This crank links a driven hub to the bridge behind a patient's heel. Axes: z outward along the hub from the arm's middle, x toward the sole, y toward the heel.

- Hub: face at z = 75; boss 34.95 mm to z = 82, tapering to 30 mm at 91; then a 27.95 mm nose with an 18 mm groove from 93 to 98.4. Its face has 6.1 mm holes, 6.5 mm deep, on a 66 mm circle at -5, 100 and 220 degrees from x.
- Bridge: end face at z = 87, x from -55 to -3, y from 92 to 118. M6 threads at x = -38 and -20, and 6 mm dowels at x = -49 and -9, 10 mm proud, all at y = 105.
- Load: 545 N at y = -110 and 170 N at y = 0, both toward +x at z = 150.
- Staff fit and remove it without tools; it must lock itself.
- 200 a year.

Torque, centring and locking are kept apart so that the crank slips on easily. Three 6 mm pins, pressed into 5.98 mm holes, take the torque. Two bores, 35 and 28 mm, bear on boss and nose, spread along the axis to resist tilting. A sprung plunger in an M10 thread, square to a flat on the outer boss at z = 95.7, drops into the nose's groove.

The body is 12 mm thick, milled from 6061-T6 block and anodised. It curves back from the hub to the bridge. Its neck is about 33 mm wide and takes 545 x 168 + 170 x 58 = 101 N m in its own plane, or 47 MPa. The foot's 69 mm offset adds twist and sideways bending; I reckon about 100 MPa in all, against a yield of 276.

At the bridge, one dowel hole is round and the other a slot. The M6 heads are sunk 6.5 mm into the hub side, where they would otherwise stand out toward the arm.

The model, in build123d:

```python
"""Left foot crank."""

import math
from build123d import *

FOOT_DOWN = 25
KEY_LINE = 15  # FOOT_DOWN less this is the angle between the hub's own axes and the crank's
HUB_BOSS = 35
HUB_END = 91
DRIVE_PCD, DRIVE_PIN, DRIVE_ANGLES = 66, 6, (5, 110, 230)  # in the hub's own axes; unevenly spaced, so that the crank goes on at one angle only
DOWEL_PRESS = 0.02  # the holes that hold the three ISO 2338 m6 drive pins are reamed this much under size
NOSE_D = 28
NOSE_GROOVE = (93, 98.4)
CRANK_X, CRANK_R, CRANK_BOSS, CRANK_FLAT, CRANK_END, CRANK_SEAT = (75, 87, 104), 41, 23, 32, (-55, -3), 81.5
BRIDGE_Z = (-118, -92)
BRIDGE_SCREW_Y = (-38, -20)
BRIDGE_DOWEL_Y = (-49, -9)


def polar(r, degrees, centre=(0, 0)):
    return (centre[0] + r * math.cos(math.radians(degrees)), centre[1] + r * math.sin(math.radians(degrees)))


def meet(p, a, q, b):
    """Where the line through p at a degrees crosses the line through q at b degrees."""
    (ux, uy), (vx, vy) = polar(1, a), polar(1, b)
    return polar(((q[0] - p[0]) * vy - (q[1] - p[1]) * vx) / (ux * vy - uy * vx), a, p)


def heading(p, q):
    return math.degrees(math.atan2(q[1] - p[1], q[0] - p[0]))


def outline(corners, inset=0):
    """A face from corners (x, y) or (x, y, radius), listed anticlockwise, drawn inset further in."""
    points = []
    for a, b, c in zip([corners[-1], *corners], corners, [*corners[1:], corners[0]]):
        first, second = heading(a, b), heading(b, c)
        convex = math.sin(math.radians(second - first)) > 0
        radius = b[2] - (inset if convex else -inset) if len(b) > 2 and b[2] else 0
        points.append((meet(polar(inset, first + 90, b), first, polar(inset, second + 90, b), second), radius))
    with BuildSketch(mode=Mode.PRIVATE) as face:
        Polygon(*[p for p, _ in points], align=None)
        for p, radius in points:
            if radius:
                fillet(face.vertices().sort_by_distance((*p, 0))[0], radius)
    return face.sketch


CLEAR = {3: 3.4, 4: 4.5, 5: 5.5, 6: 6.6, 8: 9}


def at(frame, point, normal):
    """A place in a frame, with z along normal."""
    return frame * Plane(point, z_dir=normal).location


def turned(*profile):
    """A solid about z from its section (diameter, z)."""
    with BuildPart(mode=Mode.PRIVATE) as body:
        with BuildSketch(Plane.XZ):
            Polygon(*[(d / 2, z) for d, z in profile], align=None)
        revolve(axis=Axis.Z)
    return body.part


def tube(bore, d, start, end):
    return turned((bore, start), (d, start), (d, end), (bore, end))


def plain(d, depth):
    return tube(0, d, -depth, 0)


def dowel_slot(d, depth):
    """The second hole of a pair of dowels: it clocks the piece, and is long toward the first."""
    with BuildPart(mode=Mode.PRIVATE) as slot:
        with BuildSketch():
            SlotOverall(d + 1, d + 0.02)
        extrude(amount=-depth)
    return slot.part


def bore_at(shape, frame, points, normal=(0, 0, 1)):
    """Takes the shape out of the piece at each point of a frame."""
    add([at(frame, point, normal) * shape for point in points], mode=Mode.SUBTRACT)


def bore_top(shape, z, points):
    bore_at(shape, Pos(0, 0, z), points)


def prism(plane, corners, start, end):
    with BuildPart(mode=Mode.PRIVATE) as body:
        with BuildSketch(plane.offset(start)):
            add(outline(corners))
        extrude(amount=end - start)
    return body.part


CRANK_PINS = {s: [polar(DRIVE_PCD / 2, a + s * (FOOT_DOWN - KEY_LINE)) for a in DRIVE_ANGLES] for s in (-1, 1)}
CRANK_LOCK_X = sum(NOSE_GROOVE) / 2
BRIDGE_SCREW_Z = sum(BRIDGE_Z) / 2
BRIDGE_DOWELS = [(y, BRIDGE_SCREW_Z) for y in BRIDGE_DOWEL_Y]  # they carry the ankle's torque into the bridge
s = -1

(face, back, end), r = CRANK_X, CRANK_R
with BuildPart() as crank:
    add(prism(Plane.XY, [(CRANK_END[0], BRIDGE_Z[0] - 2, 5), (CRANK_END[1], BRIDGE_Z[0] - 2, 5), (CRANK_END[1], BRIDGE_Z[1] + 2, 5), (-42, -76, 10), (r, -23, r - 1), (r, r, r - 1),
                         (-r, r, r - 1), (-r, -30, 25), (-78, -82, 30)], face, back))
    with BuildSketch(Plane.XY.offset(back)) as boss:
        Circle(CRANK_BOSS)
        Rectangle(CRANK_FLAT, 20, align=(Align.MAX, Align.CENTER))
        fillet(boss.vertices().group_by(Axis.X)[1], 6.5)
    extrude(amount=end - back)
    add(turned((0, face), (HUB_BOSS + 1.6, face), (HUB_BOSS, face + 0.8), (HUB_BOSS, HUB_END + 0.5), (NOSE_D, HUB_END + 0.5), (NOSE_D, end), (0, end)), mode=Mode.SUBTRACT)
    bore_top(plain(DRIVE_PIN, back - face), back, BRIDGE_DOWELS[:1])
    bore_top(dowel_slot(DRIVE_PIN, back - face), back, BRIDGE_DOWELS[1:])
    bore_at(plain(10, CRANK_FLAT), Location(), [(-CRANK_FLAT, 0, CRANK_LOCK_X)], (-1, 0, 0))  # M10 x 1 for the plunger
    bore_at(plain(CLEAR[6], back - face) + plain(11, CRANK_SEAT - face), Location(), [(y, BRIDGE_SCREW_Z, face) for y in BRIDGE_SCREW_Y], (0, 0, -1))
    if s < 0:
        mirror(about=Plane.XZ, mode=Mode.REPLACE)
    bore_top(plain(DRIVE_PIN - DOWEL_PRESS, back - face), back, CRANK_PINS[s])

result = crank.part
```
